A 170 g toy hexacopter needs a guard outside each rotor, to keep the blades off walls when it drifts in at 1 m/s. Datum: rotor axis and body seam, x pointing outward, in mm.

Blades sweep a circle 135 across, from 23 up to 31 above the seam. The body has three sockets, 3.3 across: at (3.7, ±8.7) with floors at 5.5, and at (13.6, 0) with its floor at 1.6, where a 1.4 x 6 screw comes up from below. The skin rises to about 9 at the side sockets. A collar of radius 5.8 surrounds the shaft up to 12.5, and a motor hood stands inboard of it.

Flat walls reach the guard within 30° of x; furniture legs reach further round. The next rotors stand 158 away, at 120° to each side of x. Stay within 100 of the axis. The user must be able to replace it. Mass out here costs flying time. Yearly need: 300,000.

Moulded PP bends without breaking and is light, which suits a piece that is hit often.

The rim covers 93° to each side of x, past the 30° that a wall can reach. It is a channel 3.6 mm square with 0.7 mm walls, open below so that the mould opens straight. It stands 10 mm outside the blade tips. In the middle a bumper 34 mm long rises to 33.8 mm.

It runs so far round because of furniture legs. A rim 5 mm further in that ended at 64° would leave 73 mm between neighbouring guards, and a leg up to 73 mm thick that comes in between them could reach the blades; one over 23 mm, the gap between the blades' circles, surely would. With this rim the opening is 13 mm, and only a thinner leg still gets in.

Three broad spokes, 51° apart, run flat at 12.6 mm, well under the blades, then curve up to the rim. Each is a 0.7 mm strip with two ribs below, 5.5 mm deep at the sides and 4.7 mm in the middle, that continue round the bend. Toward each end of the rim stands one more spoke, half as wide as the side ones and with one rib. It stands at 75°, where that rib still starts in the side peg's boss.

A yoke round the collar joins three 3.2 mm pegs, cored to keep their walls even. The outer one takes the screw.

With three spokes half as wide, one rib under each, and the rim and bumper 5 mm further in, I estimate blade contact at 6.4 N after 5.8 mm: 19 mJ, or about 0.47 m/s. That misses 1 m/s, which brings 85 mJ, so I spend mass on a stiffer guard with more room to give. Twice the spokes' section doubles the 1.1 N/mm to 2.2; their longer reach, and the yoke and rim, which are no stiffer, bring it down to about 1.8. Over 10.8 mm the guard then takes 1.8 x 10.8² / 2 = 105 mJ in the middle; a hit between two spokes, where the rim gives more, has yet to be tried. So has a furniture leg that strikes the rim's ends, which reach 25 mm past the last spoke and may bend out of its way.

With the longer rim and its two spokes a guard weighs about 6.4 g, some 3.3 g more than the small one, so the craft weighs about 190 g and brings 95 mJ, still under 105. Hovering takes about 18% more power at that weight. The spokes also cover some 16% of the blades' circle, where the small guard's cover 6%, and I estimate that the rotor's wash on them costs another 5% of the lift. Together that makes about 27% more power, so it flies some 21% shorter.

CAD program (CadQuery, mm):

```python
"""Guard."""

import math
import cadquery as cq

WALL = 0.7
DRAFT = 0.6  # on the pieces
LEAD = 0.3  # lead-in chamfers
SHELL_SCREW = (1.4, 6, 1.15, 1.6)
RIM_R, RIM_W, RIM_Z, RIM_ARC = 79.5, 3.6, 29.5, 186  # the arc leaves 13 mm between neighbouring guards
RIM_LOW = RIM_Z - RIM_W / 2
BUMPER_R, BUMPER_T, BUMPER_LOW, BUMPER_TOP, BUMPER_L = 82, 0.8, 26.6, 33.8, 34
SPOKE_ANGLE, SIDE_SPOKE_W, MID_SPOKE_W = 51, (14.8, 10), (9.2, 5.8)
END_ANGLE, END_SPOKE_W = 75, (7.4, 5)  # one more spoke toward each end of the rim; its rib starts in the side peg's boss
YOKE_TOP, YOKE_T, YOKE_W = 12.6, 2.4, 3.4
SPOKE_TOP = [(71, YOKE_TOP), (75.6, 20.5), (RIM_R - RIM_W / 2, RIM_LOW)]  # radius and height at the knee, half way up and at the rim
SPOKE_BLEND = 2.2
SIDE_RIB, MID_RIB = (5.5, WALL), (4.7, 1)  # depth and thickness of the ribs under the spokes, which run round the knee into the rim
SIDE_PEG, MID_PEG_X, PEG_D, PEG_BOSS_D, PEG_BOSS_TOP = (3.7, 8.7), 13.6, 3.2, 4.4, 14
SIDE_PEG_Z = 5.5
MID_PEG_Z = 1.6
PEG_CORE_D = 1.6
SLOPE = math.tan(math.radians(DRAFT))


def both(x, y):
    return [(x, -y), (x, y)]


def peg(d, tip, root, lead=0, slope=SLOPE):
    """A round boss, d across at its tip, that widens toward its root."""
    way, wide = math.copysign(1, root - tip), d / 2 + abs(root - tip) * slope
    end = [(d / 2 - lead, tip), (d / 2, tip + way * lead)] if lead else [(d / 2, tip)]
    return (
        cq.Workplane("XZ")
        .polyline([(0, tip), *end, (wide, root), (0, root)])
        .close()
        .revolve(360, (0, 0), (0, 1))
    )


def bore(d, mouth, floor, lead=LEAD):
    """The room of a straight hole with a lead-in at its mouth."""
    way = math.copysign(1, floor - mouth)
    return (
        cq.Workplane("XZ")
        .polyline([(0, mouth), (d / 2 + lead, mouth), (d / 2, mouth + way * lead), (d / 2, floor), (0, floor)])
        .close()
        .revolve(360, (0, 0), (0, 1))
    )


def spoke_line(drop):
    """The spokes' path, so far under their upper face: level, then in an arc up to the rim."""
    (r1, z1), (r2, z2), (r3, z3) = SPOKE_TOP
    return [(0, z1 - drop), (r1 + 0.6 * drop, z1 - drop), (r2 + 0.9 * drop, z2 - 0.35 * drop), (r3 + drop, z3)]


def rim_line():
    """The middle of the rim's wall, from its inner edge over the groove to its outer side."""
    half = (RIM_W - WALL) / 2
    return [(RIM_R - half, RIM_LOW), (RIM_R - half, RIM_Z + half), (RIM_R + half, RIM_Z + half), (RIM_R + half, RIM_Z)]


def spoke(widths, rib_sizes, start, rib_end, ribs=2):
    """A flat spoke that flares into the rim, with ribs under it that rise clear of the body and end across the rim's groove."""
    (root, tip), (depth, rib_t) = (width / 2 for width in widths), rib_sizes
    upper, middle, lower = spoke_line(0), spoke_line(WALL / 2), spoke_line(WALL)

    sections = []
    for z in (0, RIM_Z):
        grow = (z - YOKE_TOP) * SLOPE
        corners = [(start, -root - grow, z), (BUMPER_R, -tip - grow, z), (BUMPER_R, tip + grow, z), (start, root + grow, z)]
        sections.append(cq.Wire.makePolygon([cq.Vector(*corner) for corner in corners], close=True))
    flare = (
        cq.Workplane("YZ", origin=(BUMPER_R, 0, 0))
        .polyline([(0, RIM_LOW - tip - SPOKE_BLEND), (tip + SPOKE_BLEND + 1, RIM_LOW + 1), (-tip - SPOKE_BLEND - 1, RIM_LOW + 1)])
        .close()
        .extrude(-2 * RIM_W)
    )
    plan = cq.Workplane(obj=cq.Solid.makeLoft(sections, True)).union(flare)

    knee, bulge = (upper[1][0] + depth / 4, YOKE_TOP - depth), spoke_line(0.85 * depth)[2]
    rim_in, rim_in_top, rim_out_top, rim_out = rim_line()
    rib_low = YOKE_TOP - depth - 1
    rib_top_t = rib_t / 2 + (BUMPER_TOP - rib_low) * SLOPE
    drafted = (
        cq.Workplane("YZ")
        .polyline([(-rib_t / 2, rib_low), (rib_t / 2, rib_low), (rib_top_t, BUMPER_TOP), (-rib_top_t, BUMPER_TOP)])
        .close()
        .extrude(2 * RIM_R)
    )
    rib = (
        cq.Workplane("XZ")
        .moveTo(*middle[1])
        .lineTo(start, middle[1][1])
        .lineTo(start, YOKE_TOP - YOKE_T)
        .lineTo(start + depth / 2, knee[1])
        .lineTo(*knee)
        .threePointArc(bulge, rib_end)
        .lineTo(*rim_out)
        .lineTo(*rim_out_top)
        .lineTo(*rim_in_top)
        .lineTo(*rim_in)
        .threePointArc(middle[2], middle[1])
        .close()
        .extrude(rib_t, both=True)
        .intersect(drafted)
    )

    part = (
        cq.Workplane("XZ")
        .moveTo(*upper[0])
        .lineTo(*lower[0])
        .lineTo(*lower[1])
        .threePointArc(lower[2], lower[3])
        .lineTo(*upper[3])
        .threePointArc(upper[2], upper[1])
        .close()
        .revolve(2 * SPOKE_ANGLE, (0, 0), (0, 1))
        .rotate((0, 0, 0), (0, 0, 1), -SPOKE_ANGLE)
        .intersect(plan)
    )
    for i in range(ribs):
        part = part.union(rib.translate((0, (i - (ribs - 1) / 2) * tip, 0)))
    return part


outer = rim_line()[-1][0]
side_spoke = spoke(SIDE_SPOKE_W, SIDE_RIB, math.hypot(*SIDE_PEG) + 1, (outer, RIM_LOW))
end_spoke = spoke(END_SPOKE_W, SIDE_RIB, math.hypot(*SIDE_PEG) + 1, (outer, RIM_LOW), ribs=1)
mid_spoke = spoke(MID_SPOKE_W, MID_RIB, MID_PEG_X - 1, (BUMPER_R - WALL, BUMPER_LOW))

low, top, roof = BUMPER_R - 0.2, BUMPER_R - 0.9, rim_line()[1][1]
half = BUMPER_L / 2
bumper_outline = (
    cq.Workplane("YZ")
    .polyline([(1 - half, BUMPER_LOW - 1), (half - 1, BUMPER_LOW - 1), (half, RIM_Z), (half - 2.5, BUMPER_TOP + 1), (2.5 - half, BUMPER_TOP + 1), (-half, RIM_Z)])
    .close()
    .extrude(2 * RIM_R)
)
bumper = (
    cq.Workplane("XZ")
    .polyline([(low - BUMPER_T, BUMPER_LOW), (low, BUMPER_LOW), (BUMPER_R, RIM_Z), (top, BUMPER_TOP), (top - BUMPER_T, BUMPER_TOP), (top - BUMPER_T - 0.1, roof), (outer - 0.1, roof)])
    .close()
    .revolve(SPOKE_ANGLE, (0, 0), (0, 1))
    .rotate((0, 0, 0), (0, 0, 1), -SPOKE_ANGLE / 2)
    .intersect(bumper_outline)
)

rim = cq.Sketch().rect(RIM_W, RIM_W).vertices(">Y").fillet(WALL)
guard = (
    cq.Workplane("XZ", origin=(RIM_R, 0, RIM_Z))
    .placeSketch(rim)
    .revolve(RIM_ARC, (-RIM_R, 0), (-RIM_R, 1))
    .rotate((0, 0, 0), (0, 0, 1), -RIM_ARC / 2)
)
groove = (  # groove under the rim
    cq.Workplane("XZ")
    .moveTo(RIM_R, RIM_Z - WALL)
    .rect(RIM_W - 2 * WALL, RIM_W)
    .revolve(RIM_ARC - 1.2, (0, 0), (0, 1))
    .rotate((0, 0, 0), (0, 0, 1), 0.6 - RIM_ARC / 2)
)
guard = guard.cut(groove).union(bumper).union(mid_spoke)
for side in (-1, 1):
    guard = guard.union(side_spoke.rotate((0, 0, 0), (0, 0, 1), side * SPOKE_ANGLE))
    guard = guard.union(end_spoke.rotate((0, 0, 0), (0, 0, 1), side * END_ANGLE))

# yoke round the collar: an arc through the three pegs, with round ends
peg_x, peg_y = SIDE_PEG
yoke_x = (MID_PEG_X**2 - peg_x**2 - peg_y**2) / (2 * (MID_PEG_X - peg_x))
yoke_r = MID_PEG_X - yoke_x
ux, uy = (peg_x - yoke_x) / yoke_r, peg_y / yoke_r
half = YOKE_W / 2
far = both(peg_x + ux * half, peg_y + uy * half)
near = both(peg_x - ux * half, peg_y - uy * half)
end = both(peg_x - uy * half, peg_y + ux * half)
yoke = (
    cq.Workplane("XY", origin=(0, 0, YOKE_TOP))
    .moveTo(*far[0])
    .threePointArc((MID_PEG_X + half, 0), far[1])
    .threePointArc(end[1], near[1])
    .threePointArc((MID_PEG_X - half, 0), near[0])
    .threePointArc(end[0], far[0])
    .close()
    .extrude(-YOKE_T)
)
guard = guard.union(yoke)

pegs = [*((place, SIDE_PEG_Z) for place in both(*SIDE_PEG)), ((MID_PEG_X, 0), MID_PEG_Z)]
for (x, y), tip in pegs:
    guard = guard.union(peg(PEG_BOSS_D, PEG_BOSS_TOP, YOKE_TOP - YOKE_T, 0.3, 0).translate((x, y, 0)))
    guard = guard.union(peg(PEG_D, tip, YOKE_TOP - YOKE_T, LEAD).translate((x, y, 0)))
for (x, y), _ in pegs:
    guard = guard.cut(peg(PEG_CORE_D, SIDE_PEG_Z + WALL, PEG_BOSS_TOP).translate((x, y, 0)))
guard = guard.cut(bore(SHELL_SCREW[2], MID_PEG_Z, SIDE_PEG_Z + WALL, 0.2).translate((MID_PEG_X, 0, 0)))

result = guard
```
